The end cover of a motor's sensor housing has to keep out coolant spray (IP65), and comes off now and then for service.

- Housing: round, 82 outside and 75 inside at its end face.
- Four M3 screws on a 70 circle, on the diagonals, go into bosses, 8 across at the end face, that grow out of the wall on the inside.
- The cover is a thin casting, flat to size but not machined. Round stops on it, 5.5 across, surround the screws and hold it exactly 1 mm off the housing.
- The screws pass through the cover, so water can also creep in along them.
- Oil mist, up to about 80 °C.
- 3,000 a year.

Four small screws and an unmachined cover can't press a hard gasket evenly. Soft foam needs little force and follows the casting. It has to be closed-cell nitrile sponge: open cells would let the water through, and oil mist swells many other rubbers.

- It is 1.5 thick and the stops close the gap to 1, so it is squeezed by a third however hard the screws are tightened.
- The ring runs from 73 to 82 across. It covers the 3.5 mm wall and reaches 1 past its inner edge.
- Four eyes, 11.7 across with holes of 5.5, fit round the stops. They seal each screw hole off from the inside, and they hold the gasket in place while the cover goes on. Toward the inside, the boss backs only the first 1.25 of their 3.1 mm rim, and that strip does the sealing.
- All of it is one flat outline, die-cut from sheet with a steel rule.

The part in CadQuery (millimetres):

```python
"""Cover gasket."""

import cadquery as cq

BARREL_D = 82
BACK_ROOM_D = 75
COVER_PCD = 70
STOP_D = 5.5
FOAM_T = 1.5


lugs = (
    cq.Workplane("XY")
    .polarArray(COVER_PCD / 2, 45, 360, 4)
    .circle(STOP_D / 2 + 3.1)
    .extrude(FOAM_T)
)

gasket = (
    cq.Workplane("XY")
    .circle(BARREL_D / 2)
    .circle(BACK_ROOM_D / 2 - 1)
    .extrude(FOAM_T)
    .union(lugs)
    .faces(">Z")
    .workplane(origin=(0, 0, 0))
    .polarArray(COVER_PCD / 2, 45, 360, 4)
    .hole(STOP_D)
)

result = gasket
```
